One end wall of a welded stand must make room for an upright tube, and plugs and glands sit on the removable cover in front of it. We need 60 walls a year.

Seen from outside, measured from mid-width and floor: the side walls' inner faces are at ±155, and the deck behind has its top at 335, where our wall must end. The tube is 80 across, with its axis at -140 and 40 behind our outer face. It starts at height 205 and is welded to the deck and to the side wall at -155, which can push us sideways at that height with 600 N.

The cover's M5 screws are at 140 (heights 45, 150, 255) and -140 (45, 175). Behind the cover stand nuts at (95, 115), 35 across corners; (40, 115), 29; and (-32, 77), 24; also an earth lug at (-84, 273) and a lead clip at (-14, 273), each 10 across. All must pass through our wall when the cover comes off.

A plate with one large window does all of this. I cut it by laser from 5 mm S235, 310 wide and 335 high, to be welded between the side walls.

The fittings set the window: from -95 to 122 across and 55 to 285 high, with 15 mm corners. The tightest fitting is the earth lug at -84, with 5 mm to the rounded corner.

The window is off-centre on purpose. Below the tube it leaves a strip 60 wide, and on the other side one of 33. If the 60 mm strip alone took the push, as a cantilever from the sill, it would see 600 N x 150 mm = 90 N m. With a section modulus of 5 x 60² / 6 = 3,000 mm³ that is 30 MPa.

Above 205 the corner is cut back to -121, where the edge meets the tube at the inner face. Five M5 threads take the cover.

The model, in build123d:

```python
"""Near frame."""

import math
from build123d import *

STAND_W, STAND_L, STAND_H = 320, 836, 335
FRAME_T = 5
SIDE_X, END_Y = STAND_W / 2, STAND_L / 2
INNER_X = SIDE_X - FRAME_T
INNER_Y = END_Y - FRAME_T
COVER_SCREW_X = 140
FRONT_SCREWS = [(COVER_SCREW_X, z) for z in (45, 150, 255)] + [(-COVER_SCREW_X, z) for z in (45, 175)]
POST_X = -140
POST_Y = -378
SOCKET_D = 80
SOCKET_Z = 205
PITCH = {3: 0.5, 4: 0.7, 5: 0.8, 6: 1, 8: 1.25, 10: 1.5, 12: 1.75, 16: 2, 24: 3}
DOWN = (0, 0, -1)
ON_END = (Align.CENTER, Align.CENTER, Align.MIN)
CUT = Mode.SUBTRACT
HOLES = []


def at_z(z, points):
    return [(x, y, z) for x, y in points]


def barrel(d, length, along, *starts, mode=Mode.ADD):
    with Locations(*[Plane(start, z_dir=along) for start in starts]):
        Cylinder(d / 2, length, align=ON_END, mode=mode)


def hole(kind, d, depth, along, mouths, **more):
    HOLES.extend(dict(kind=kind, d=d, depth=depth, at=tuple(mouth), along=tuple(along), **more) for mouth in mouths)
    barrel(d, depth, along, *mouths, mode=CUT)


def tap(m, depth, along, *mouths, through=False, **fine):
    """A metric thread, coarse unless a pitch is given. A blind one is drilled three pitches deeper."""
    hole("tap", m, depth, along, mouths, through=through, **fine)
    if not through:
        barrel(m - PITCH[m], depth + 3 * PITCH[m], along, *mouths, mode=CUT)


def rectangle(x0, x1, y0, y1, radius=0, mode=Mode.ADD):
    with Locations(((x0 + x1) / 2, (y0 + y1) / 2)):
        RectangleRounded(x1 - x0, y1 - y0, radius, mode=mode) if radius else Rectangle(x1 - x0, y1 - y0, mode=mode)


def chord(offset):
    """Half the width of the socket, this far from its axis."""
    return math.sqrt((SOCKET_D / 2) ** 2 - offset ** 2)


with BuildPart() as frame:
    with BuildSketch():
        rectangle(-INNER_X, INNER_X, 0, STAND_H)
        rectangle(-95, 122, 55, 285, 15, CUT)
        rectangle(-INNER_X, POST_X + chord(INNER_Y + POST_Y), SOCKET_Z, STAND_H, mode=CUT)
    extrude(amount=FRAME_T)
    tap(5, FRAME_T, DOWN, *at_z(FRAME_T, FRONT_SCREWS), through=True)

result = frame.part
```
